- A drifting buoy needs a fitting at its lowest point. It closes the hull's opening, holds the ballast and takes the tether. The buoy also stands on it.
- Heights from the floor, on the upright axis.
- Hull wall: plastic, 4 mm thick, outer face at 7.5, flat for 104 mm; hole 36 mm.
- Ballast: iron, 3.5 kg, seat at 11.5, bore 21 mm. The bore opens at 18.5 into a well 48 mm across, closed by a battery pad at 39.
- Tether: DIN 580 M10 eye bolt, shank 17 mm, seating on its collar at height 0.
- The underside follows a 185 mm radius round the hull's centre.
- Pull 22 N steady, 500 N in a snatch. The plastic must not carry clamping force.
- Seawater to 2 m, always wet. 200 a year.

Permanent seawater and a threaded tether point call for 316 stainless, turned from bar.

The 64 mm head seals against the wall with an O-ring 48 x 3 in a groove 2.3 mm deep, squeezed 23%. Above it a 35.8 mm shoulder passes through the wall and ends level with its inner face. The ballast seats on that steel, so the nut cannot crush the plastic.

The shank is M20 x 1.5 and ends at 38.5, just under the pad. At 80 N m the nut gives 80 / (0.2 x 0.020) = 20 kN. The thread root less the tether hole is 180 mm², so it sees 111 MPa. The snatch adds only 500 N.

The M10 hole is blind, so the sea has no path up it. It is tapped 22 mm deep and drilled 26.5, which leaves the tap's lead beyond the eye's shank. The collar seats on a 26 mm flat, which is also what the buoy stands on. Two flats, 60 mm apart, take a spanner.

CAD program (build123d, mm):

```python
"""Keel bolt. The head's crown continues the bowl's round bottom; the buoy stands on the flat at its pole."""

from math import sqrt
from build123d import *

UP = (Align.CENTER, Align.CENTER, Align.MIN)
LEAD_IN = 0.5
BOTTOM_R = 185
KEEL_SEAT_Z = 7.5  # flat at the pole
SEAT_T = 4
PORT_PLAY = 0.2
KEEL_HOLE_D = 36
KEEL_SEAL_BORE = 48
PORT_GROOVE_W, PORT_GROOVE_H = 4, 2.3  # face groove for a 3 mm O-ring, squeezed 23%
KEEL_HEAD_D, KEEL_HEAD_AF = 64, 60
EYE_SEAT_D, EYE_SHANK_L = 26, 17  # for a stainless DIN 580 M10 eye bolt, which seats on its collar and is set with threadlocker
KEEL_SHOULDER_D = KEEL_HOLE_D - PORT_PLAY
KEEL_D = 20
KEEL_TOP = 38.5
TETHER_D, TETHER_PITCH, TAP_RUN_OUT = 10, 1.5, 5  # the tap's lead of three pitches lies wholly beyond the eye's shank
TETHER_DEPTH = EYE_SHANK_L + TAP_RUN_OUT
TETHER_DRILL_DEPTH = TETHER_DEPTH + 3 * TETHER_PITCH
BALLAST_SEAT_Z = KEEL_SEAT_Z + SEAT_T
KEEL_RIM_Z = BOTTOM_R - sqrt(BOTTOM_R ** 2 - (KEEL_HEAD_D / 2) ** 2)


def band(bore, width, height):
    """A ring of oblong section, standing on z = 0."""
    return washer(bore, bore + 2 * width, height)


def washer(bore, outside, thickness):
    with BuildPart() as ring:
        Cylinder(outside / 2, thickness, align=UP)
        Hole(bore / 2)
    return ring.part


rim, shoulder, groove = KEEL_HEAD_D / 2, KEEL_SHOULDER_D / 2, band(KEEL_SEAL_BORE, PORT_GROOVE_W, PORT_GROOVE_H)
with BuildPart() as bolt:
    with BuildSketch(Plane.XZ):
        with BuildLine():
            crown = RadiusArc((EYE_SEAT_D / 2, 0), (rim, KEEL_RIM_Z), -BOTTOM_R)
            Polyline(crown @ 1, (rim, KEEL_SEAT_Z), (shoulder, KEEL_SEAT_Z), (shoulder, BALLAST_SEAT_Z - LEAD_IN), (shoulder - LEAD_IN, BALLAST_SEAT_Z),
                     (KEEL_D / 2, BALLAST_SEAT_Z), (KEEL_D / 2, KEEL_TOP - 1), (KEEL_D / 2 - 1, KEEL_TOP), (0, KEEL_TOP), (0, 0), crown @ 0)
        make_face()
    revolve(axis=Axis.Z)
    add(Pos(0, 0, KEEL_SEAT_Z - PORT_GROOVE_H) * groove, mode=Mode.SUBTRACT)
    Box(KEEL_HEAD_D, KEEL_HEAD_AF, KEEL_TOP, align=UP, mode=Mode.INTERSECT)
    Cylinder(TETHER_D / 2, TETHER_DEPTH, align=UP, mode=Mode.SUBTRACT)
    Cylinder((TETHER_D - TETHER_PITCH) / 2, TETHER_DRILL_DEPTH, align=UP, mode=Mode.SUBTRACT)

result = bolt.part
```
